A coreless motor of 6 mm diameter needs its pinion, 500,000 a year. Heights are from the motor's front face.

The shaft ends at 3.2 mm. From 0.85 mm up it is knurled: 0.75 mm over the crests, 12 grooves, 0.06 mm deep. The motor's nose, 3.0 mm in diameter, stands 0.5 mm high and does not turn.

The pinion drives an acetal wheel 3.5 mm away: 27 teeth, module 0.2, 25 degree pressure angle, shift -0.3, tip diameter 5.68 mm. That wheel occupies heights 1.70 to 2.95 and floats by a few hundredths. The ratio is 27 : 8.

Motor and pinion go in together from below, through a 3.02 mm hole. The motor gives 0.4 mN m at stall and 21,000 rpm free, and reverses constantly. The pinion must neither slip nor split.

Splitting is the danger: eight teeth of module 0.2 have a root diameter of only 1.22 mm. I make the bore 0.68 mm, which is 0.07 under the knurl and leaves 0.27 mm of rim. The knurl's grooves take up most of what its crests push aside, so the rim stretches little.

Below the teeth sits a hub, 2.35 mm across and 0.6 mm high. It adds grip in a much thicker ring, passes the 3.02 mm hole and ends 0.25 mm under the wheel. A chamfer at its mouth starts the press fit.

The teeth are 1.75 mm long and overlap the wheel by 0.25 mm at each end, so float never shortens the contact. Their force is just 0.4 / 0.8 = 0.5 N. PA6 is tough enough to stay pressed on and runs well against acetal. It is injection moulded.

The part in CadQuery (millimetres):

```python
"""Motor pinion. It is pressed hub first onto the motor's knurl; Z = 0 is the hub's end, 0.85 above the motor's front face"""

import math
import cadquery as cq

LEAD_IN = 0.1
WORKING_DEPTH, ROOT_ROUND, BACKLASH = 1.9, 0.45, 0.05  # in modules
MESH_1 = dict(module=0.2, pinion=8, shift=0.3, addendum=0.9, tip_clearance=0.25)
PRESSURE_ANGLE = 25
FAST_FACE = 1.25
WHEEL_GAP = 0.25
PINION_HUB_D, PINION_HUB_H, PINION_FACE = 2.35, 0.6, FAST_FACE + 2 * WHEEL_GAP
MOTOR_KNURL_D = 0.75
KNURL_BITE = 0.07


def polar(r, angle):
    return r * math.cos(angle), r * math.sin(angle)


def gear_outline(mesh, teeth, shift, addendum, thinning, phase):
    """Involute teeth with round roots; the first stands phase pitches from +X."""
    module, alpha, pitch = mesh["module"], math.radians(PRESSURE_ANGLE), math.tau / teeth
    r_pitch = module * teeth / 2
    r_base, r_tip = r_pitch * math.cos(alpha), r_pitch + module * (shift + addendum)
    r_root = r_tip - module * (WORKING_DEPTH + mesh["tip_clearance"])
    half_at_base = (math.pi / 2 + 2 * shift * math.tan(alpha) - thinning) / teeth + math.tan(alpha) - alpha
    r_foot = r_root + ROOT_ROUND * module
    first, last = (math.sqrt(max(r / r_base, 1) ** 2 - 1) for r in (r_foot, r_tip))
    rolls = [first + (last - first) * k / 4 for k in range(5)]
    flank = [(r_base * math.hypot(1, roll), half_at_base - roll + math.atan(roll)) for roll in rolls]
    if r_foot < r_base:
        flank[0] = (r_foot, half_at_base)
    foot_half = flank[0][1]
    outline = cq.Workplane("XY").moveTo(*polar(r_foot, phase * pitch - foot_half))
    for k in range(teeth):
        middle = (k + phase) * pitch
        rising = [polar(r, middle - half) for r, half in flank]
        falling = [polar(r, middle + half) for r, half in reversed(flank)]
        outline = (
            outline.spline(rising[1:], includeCurrent=True)
            .threePointArc(polar(r_tip, middle), falling[0])
            .spline(falling[1:], includeCurrent=True)
            .threePointArc(polar(r_root, middle + pitch / 2), polar(r_foot, middle + pitch - foot_half))
        )
    return outline.close()


def pinion_outline(mesh):
    """A tooth points along +X."""
    return gear_outline(mesh, mesh["pinion"], mesh["shift"], mesh["addendum"], BACKLASH / 2, 0)


bore = MOTOR_KNURL_D - KNURL_BITE
toothing = pinion_outline(MESH_1).extrude(PINION_FACE).translate((0, 0, PINION_HUB_H))
pinion = (
    cq.Workplane("XY")
    .circle(PINION_HUB_D / 2)
    .extrude(PINION_HUB_H)
    .union(toothing)
    .faces(">Z")
    .workplane(origin=(0, 0, 0))
    .hole(bore)
    .faces("<Z")
    .edges(cq.selectors.RadiusNthSelector(0))
    .chamfer(LEAD_IN)
)

result = pinion
```
